I need one threaded fastener that serves six places on a vacuum brake booster, so 600,000 a year. It sits in a 9 mm hole through two steel sheets, 2.5 mm inside and 1.2 mm outside, with epoxy sealer between them over the whole face, and nobody can reach its inner end once the booster is closed. The hole must hold the booster's vacuum. It has to stay put without a nut and not turn when an M8 flange nut, 8 mm high, is tightened to 20 N m.

Measured outwards from the outer sheet, the rear places clamp 6.8 mm of steel, with 11 mm holes for the first 3.8 mm and 9 mm after that. The front places clamp a 10 mm aluminium flange with a 9 mm hole, countersunk to 12 mm at 90° on the booster's side. Brake pressure pulls 3.2 kN on each front one. The nuts are started blind, so help them on.

The fastener has to be locked into thin sheet before the booster is closed, so it is a headed stud that is staked from outside, with an anvil under its head. A 15 mm head, 2.5 mm thick, bears inside. A knurled seat of about 9.1 mm fills the hole and resists the nut's torque. The knurl alone would leak air, so the stud goes in while the sealer between the sheets is wet: it must ring the hole and fill the knurl there. Outside, a hollow punch swages surplus seat into a collar 10 mm across and 1 mm high, which clears both the 11 mm holes and the countersink.

Staking needs ductile steel: 23MnB4, cold headed and brought to class 6.8 by cold work, not hardened. At 20 N m the nut draws 20 / (0.2 × 0.008) = 12.5 kN, under the 16.1 kN proof load.

The stud stands 22.8 mm out of the sheet, and its thread reaches 20.3 mm, past the 18 mm of flange and nut. The thread is rolled. A plain 6.2 mm point guides the nut on. The seat is wider than the thread, so the punch can pass over it.

CAD program (CadQuery, mm):

```python
"""Stud. Staked, it grips stiffener (the inner sheet) and shell (the outer one) between its head and its collar.

z = 0 is the head's bearing face and z runs outwards; the outer sheet's outside is at z = 3.7.
"""

import cadquery as cq

M8 = 8
POINT_R = 3.1
SHEET = 1.2
STIFFENER_T = 2.5
STUD_L = 26.5
STUD_SEAT = 9
STUD_HEAD = 15
STUD_HEAD_H = 2.5
STUD_BLANK = 7.2
STAKE_D, STAKE_H, STAKE_L, STAKE_BORE = 10, 1, 1.7, 8.2  # a hollow punch swages STAKE_L of the stud's seat down into a collar on the shell
STUD_GRIP, STUD_THREAD_END = STIFFENER_T + SHEET, STUD_L - 2.5
STUD_SEAT_R, STUD_SEAT_END = STUD_SEAT / 2 + 0.04, STUD_GRIP + STAKE_L
STUD = [(0, -STUD_HEAD_H), (STUD_HEAD / 2, -STUD_HEAD_H), (STUD_HEAD / 2, 0), (STUD_SEAT_R, 0), (STUD_SEAT_R, STUD_SEAT_END), (STAKE_BORE / 2, STUD_SEAT_END),
        (STUD_BLANK / 2, STUD_SEAT_END + 0.8), (STUD_BLANK / 2, STUD_SEAT_END + 1), (M8 / 2, STUD_SEAT_END + 1.4), (M8 / 2, STUD_THREAD_END - 0.8), (POINT_R, STUD_THREAD_END), (POINT_R, STUD_L), (0, STUD_L)]
STAKE = [(STUD_SEAT_R, STUD_GRIP), (STAKE_D / 2, STUD_GRIP), (STAKE_D / 2, STUD_GRIP + STAKE_H - 0.6), (STAKE_D / 2 - 0.6, STUD_GRIP + STAKE_H), (STAKE_BORE / 2, STUD_GRIP + STAKE_H)]

staked = True

stud = (
    cq.Workplane("XZ")  # the seat is knurled
    .polyline([*STUD[:4], *(STAKE if staked else STUD[4:5]), *STUD[5:]])
    .close()
    .revolve(360, (0, 0), (0, 1))
    .faces("<Z").edges().fillet(1)
    .faces(">Z").edges().fillet(0.5)
)

result = stud
```
